- Lower bearing of a drop-out fuse holder, live at 100 A. The holder lifts out by hook stick.
- Datum: pivot axis; rear is toward the insulator.
- Holder: 12 mm pivots with 9 mm flats, 71 mm over their ends, on a body 56 mm wide. It hangs 140° open, its flats then leaning 7° rearward from the insulator's axis. It may leave only within about 15° of there.
- Two 6 mm arms on the body need a stop at 168°.
- As it lifts out, a 23 mm wide flap passes up to 33 mm behind the pivot.
- Insulator lug: 30 mm wide, underside 33 mm above, M8 carriage bolt 54 mm behind, its head at the bottom. A terminal tab, 30 × 5 mm, shares the bolt from below; the bolt's square neck, up to 8.58 mm across, comes up through it.
- Two contact leaves, 12 mm wide, mount level with the lug's underside, 22 mm either side of centre. Below each, on the same two rivets, a backup spring of that width lies against the bearing's underside and reaches 47 mm behind the pivot.
- Load at the pivot: 210 N down, 58 N rearward.
- Outdoors, salt. 20,000 a year.

Bearings, stops and current path meet here in a shape with faces on every side. Investment casting gives it in one piece, with only the rivet holes drilled. Aluminium bronze conducts and stands salt.

- **Pockets and slots:** 12.5 mm pockets open upward through 10.8 mm slots that lean 7° rearward. The 9 mm flats pass when the holder hangs; once turned, the 12 mm pivots are captive.
- **Cheeks:** 57 mm apart, 0.5 mm clear of the body each side. Their mouths flare by 4 mm a side to funnel the holder in from a long stick.
- **Stops:** shoulders inside the cheeks meet the holder's arms at 168°.
- **Deck:** 5 mm thick. Ribs 30.4 mm apart flank the lug and skirts 31 mm apart flank the tab, so one bolt holds all three in line. A 28 mm wide notch lets the flap through.
- **Strength:** 210 × 54 + 58 × 30 gives 13.1 N m at the bolt, about 90 MPa in the deck alone; the skirts lower it.
- **Finish:** tin where leaves and tab lie.

CAD program (build123d, mm):

```python
"""Hinge."""

from build123d import *

BOLT_X = -61
PIVOT_X, PIVOT_Z = -115, -184
BAR_T = 6
LUG_Z = 148
CORNER_R = 3
CHEEK_Y, CHEEK_T, PANEL_DEPTH, CAST_R, RIM_R = 28.5, 7, 2.5, 1.2, 0.8
CHEEK = ((-13, 2), (-13, -8), (-9, -17), (4, -17), (39, 18), (46, 18), (46, 34), (15, 34), (7, 22), (-1, 27), (-6, 27))
PANEL = ((11, -2.5), (44.5, 30), (16, 30), (13, 25))
DECK = ((27.5, CHEEK_Y + CHEEK_T), (46, CHEEK_Y + CHEEK_T), (56, 18.5), (66, 18.5))  # x and half width
DECK_T, DECK_NOTCH, SKIRT_H, SKIRT_Y = 5, 10, 5, 15.5
RIB_X, RIB_H, RIB_GAP = 48, 3, 30.4  # the lug lies between two ribs
POCKET_D = 12.5
THROAT = 10.8
THROAT_LEAN = 7
FLARE, FLARE_X, FLARE_Z = 4, 11, (10, 27)  # the cheeks open toward their tops and funnel the holder in
SHOULDER_X, SHOULDER_Z, SHOULDER_W = -4, -11, 5  # ends the swing
LEAF_Y = 22
LEAF_BACK = 47
LEAF_RIVETS = (33.5, 41)
LEAF_HOLE = 4.1
BODY_W = 30
EDGE = 1
SQUARE_HOLE = 9
LUG_OUT = LUG_Z + BAR_T / 2
DECK_Z, HINGE_W = -LUG_OUT - PIVOT_Z, 2 * (CHEEK_Y + CHEEK_T)
LEAF_HOLES = [(x, y) for x in LEAF_RIVETS for y in (-LEAF_Y, LEAF_Y)]


def cheek_flare():
    """What is taken off the inside of a cheek, round the mouth of its throat."""
    with BuildPart() as flare:
        with BuildSketch(Plane.YZ.offset(FLARE_X)):
            Polygon((CHEEK_Y, FLARE_Z[0]), (CHEEK_Y + FLARE, FLARE_Z[1]), (CHEEK_Y + FLARE, 2 * DECK_Z), (CHEEK_Y, 2 * DECK_Z), align=None)
        extrude(amount=-DECK_Z)
    return flare.part


drilled = True

with BuildPart() as hinge:
    with BuildSketch(Plane.XY.offset(DECK_Z)):
        Polygon(*reversed(DECK), (DECK[0][0], 0), (DECK[-1][0], 0), align=None)
    extrude(amount=-DECK_T - SKIRT_H)
    with BuildSketch(Plane.XY.offset(DECK_Z - DECK_T)):  # the lower tab lies between two skirts
        Polygon((0, 0), (DECK[3][0], 0), (DECK[3][0], SKIRT_Y), (DECK[2][0] - 2, SKIRT_Y), (LEAF_BACK + EDGE / 2, CHEEK_Y), (0, CHEEK_Y), align=None)
    extrude(amount=-SKIRT_H, mode=Mode.SUBTRACT)
    with Locations((RIB_X, RIB_GAP / 2, DECK_Z)):
        Box(DECK[3][0] - RIB_X, DECK[3][1] - RIB_GAP / 2, RIB_H, align=Align.MIN)
    with BuildSketch(Plane.XZ.offset(-HINGE_W / 2)) as cheek:
        Polygon(*CHEEK, align=None)
        Rectangle(THROAT, 2 * DECK_Z, rotation=-THROAT_LEAN, align=(Align.CENTER, Align.MIN), mode=Mode.SUBTRACT)
        fillet(cheek.vertices(), CAST_R)
        Circle(POCKET_D / 2, mode=Mode.SUBTRACT)
    extrude(amount=CHEEK_T)
    fillet(hinge.faces().sort_by(Axis.Y)[-1].edges().filter_by_position(Axis.X, CHEEK[0][0], DECK[0][0] + DECK_T), RIM_R)
    with BuildPart(mode=Mode.SUBTRACT) as panel:
        with BuildSketch(*cheek.workplanes):
            Polygon(*PANEL, align=None)
        extrude(amount=PANEL_DEPTH, both=True)
        fillet(panel.edges(), CAST_R)
    with BuildSketch(Plane.XZ.offset(-CHEEK_Y)):
        add(cheek.sketch_local)
        with Locations((SHOULDER_X, SHOULDER_Z)):
            Rectangle(DECK_Z, DECK_Z, align=(Align.MIN, Align.MAX), mode=Mode.INTERSECT)
    extrude(amount=SHOULDER_W)
    add(cheek_flare(), mode=Mode.SUBTRACT)
    mirror(about=Plane.XZ)
    with BuildSketch(Pos(DECK[0][0], 0, DECK_Z)):  # the flap passes here when the holder is lifted out
        RectangleRounded(2 * DECK_NOTCH, BODY_W - 2 * EDGE, CORNER_R)
    extrude(amount=-DECK_T, mode=Mode.SUBTRACT)
    with BuildSketch(Pos(BOLT_X - PIVOT_X, 0, DECK_Z)):
        RectangleRounded(SQUARE_HOLE, SQUARE_HOLE, EDGE)
    extrude(amount=-DECK_T, mode=Mode.SUBTRACT)
    if drilled:
        with Locations(LEAF_HOLES):
            Hole(LEAF_HOLE / 2)

result = hinge.part
```
